Design the bracket that holds a drone's motor and its speed controller on top of a carbon arm.

- Arm: tube 40 mm outside, ending 38 mm outboard of the motor's axis. A 58 x 15 mm slot in its top, centred 55 mm inboard, lets the cables out. A 3.1 mm hole for a peg enters its right side, looking outboard, at mid-height and in line with the motor's axis.
- Motor: base 98 mm across with a 31.9 mm spigot, 1.5 mm high, and M4 threads on a 54 mm square. It draws cooling air from below, through openings between 22 and 45 mm from its axis.
- Controller: 35 x 64 mm, centred 68.5 mm inboard, with two M4 threads 54 mm apart across the arm.
- Loads: 185 N of thrust, 10 N m of motor torque, and a gyroscopic moment of 15 N m that can twist the bracket round the tube.
- The carbon must not be crushed or weakened by large holes.
- 2,400 a year, outdoors among spray.

A ring round the tube, a flat plate above it and two clamping ears below all have the same section along the arm. That suits an extrusion, and 2,400 a year repay its die. I use 6063-T6, sawn to 124 mm, milled and anodised.

The ring is 3 mm thick and slit below. Two M4 screws draw the ears together, which spreads the grip over the carbon; one small radial screw pegs it against the gyroscopic twist.

The plate is 64 mm wide and 4 mm thick, with a 32 mm recess to centre the motor. I expect about 42 MPa in it at full load, to be tested. Notches 40 mm long on both sides let air up into the motor, and a slot matches the tube's.

Inboard, under the controller, only the plate and a saddle on top of the tube remain. The ears are milled away between their screws. Both cuts save mass at the arm's end.

The part in FreeCAD (millimetres):

```python
"""Motor mount."""

import FreeCAD as App
import Part
from FreeCAD import Vector

CLEAR_M4 = 4.5
TUBE_D = 40
MOUNT_BACK, MOUNT_FRONT, MOUNT_RING, MOUNT_W, MOUNT_TOP, MOUNT_PLATE = -86, 38, 23, 64, 26, 4
MOUNT_NECK, MOUNT_CUT = 28, 14
NOTCH_L, NOTCH_Y, NOTCH_CORNER, PILOT_D, PILOT_H = 40, 20, 6.5, 32, 1.5  # air comes up through the notches; the motor stands in a pilot
EAR_W, EAR_DROP, SLIT, CLAMP_X, CLAMP_Z = 16, 34, 2, (-24, 24), -28
EAR_RELIEF, EAR_LEFT = 34, 23.5  # the ears are milled away between the clamp's screws
MOTOR_SCREWS = [(x, y) for x in (-27, 27) for y in (-27, 27)]
ESC_X = -68.5
LEAD_SLOT_X, LEAD_SLOT_L, LEAD_SLOT_W = -55, 58, 15  # through mount and tube, for the harness and the phase leads with their plugs
ESC_SCREWS = [(ESC_X, y) for y in (-27, 27)]


def rod(start, end, d):
    axis = Vector(*end) - Vector(*start)
    return Part.makeCylinder(d / 2, axis.Length, Vector(*start), axis)


def rounded_box(length, width, height, corner, radius, axis):
    """A box with its four edges along the axis rounded."""
    box = Part.makeBox(length, width, height, corner)
    edges = [e for e in box.Edges
             if abs((e.Vertexes[1].Point - e.Vertexes[0].Point).dot(axis)) > 1e-6]
    return box.makeFillet(radius, edges)


def lead_slot():
    r = LEAD_SLOT_W / 2
    x1 = LEAD_SLOT_X - LEAD_SLOT_L / 2 + r
    x2 = LEAD_SLOT_X + LEAD_SLOT_L / 2 - r
    wire = Part.Wire([
        Part.LineSegment(Vector(x1, -r, 0), Vector(x2, -r, 0)).toShape(),
        Part.Arc(Vector(x2, -r, 0), Vector(x2 + r, 0, 0), Vector(x2, r, 0)).toShape(),
        Part.LineSegment(Vector(x2, r, 0), Vector(x1, r, 0)).toShape(),
        Part.Arc(Vector(x1, r, 0), Vector(x1 - r, 0, 0), Vector(x1, -r, 0)).toShape(),
    ])
    return Part.Face(wire).extrude(Vector(0, 0, MOUNT_TOP))


def mount_section():
    length = MOUNT_FRONT - MOUNT_BACK
    ring = rod((MOUNT_FRONT, 0, 0), (MOUNT_BACK, 0, 0), 2 * MOUNT_RING)
    neck = Part.makeBox(length, MOUNT_NECK, MOUNT_TOP, Vector(MOUNT_BACK, -MOUNT_NECK / 2, 0))
    ears = Part.makeBox(length, EAR_W, EAR_DROP, Vector(MOUNT_BACK, -EAR_W / 2, -EAR_DROP))
    plate = rounded_box(length, MOUNT_W, MOUNT_PLATE,
                        Vector(MOUNT_BACK, -MOUNT_W / 2, MOUNT_TOP - MOUNT_PLATE), 1, Vector(1, 0, 0))
    body = ring.multiFuse([neck, ears, plate]).removeSplitter()
    return body.cut(rod((MOUNT_FRONT, 0, 0), (MOUNT_BACK, 0, 0), TUBE_D))


mount = mount_section()
mount = mount.cut(Part.makeBox(2 * MOUNT_FRONT, SLIT, EAR_DROP, Vector(-MOUNT_FRONT, -SLIT / 2, -EAR_DROP)))
mount = mount.cut(Part.makeBox(EAR_RELIEF, EAR_W, EAR_DROP,
                               Vector(-EAR_RELIEF / 2, -EAR_W / 2, -EAR_LEFT - EAR_DROP)))
# only the saddle runs on under the speed controller
mount = mount.cut(Part.makeBox(60, MOUNT_W, 60, Vector(-MOUNT_FRONT - 60, -MOUNT_W / 2, MOUNT_CUT - 60)))
for x, y in MOTOR_SCREWS + ESC_SCREWS:
    mount = mount.cut(rod((x, y, MOUNT_TOP), (x, y, MOUNT_TOP - MOUNT_PLATE), CLEAR_M4))
mount = mount.cut(lead_slot())
for y in (-NOTCH_Y - MOUNT_W, NOTCH_Y):
    mount = mount.cut(rounded_box(NOTCH_L, MOUNT_W, MOUNT_PLATE,
                                  Vector(-NOTCH_L / 2, y, MOUNT_TOP - MOUNT_PLATE), NOTCH_CORNER, Vector(0, 0, 1)))
mount = mount.cut(rod((0, 0, MOUNT_TOP), (0, 0, MOUNT_TOP - PILOT_H - 0.5), PILOT_D))
for x in CLAMP_X:
    for s, d in ((-1, CLEAR_M4), (1, 4)):
        mount = mount.cut(rod((x, 0, CLAMP_Z), (x, s * EAR_W / 2, CLAMP_Z), d))
mount = mount.cut(rod((0, 0, 0), (0, -MOUNT_RING - 1, 0), 3))  # a screw pegs the mount against twisting

result = mount.removeSplitter()
Part.show(result)
```
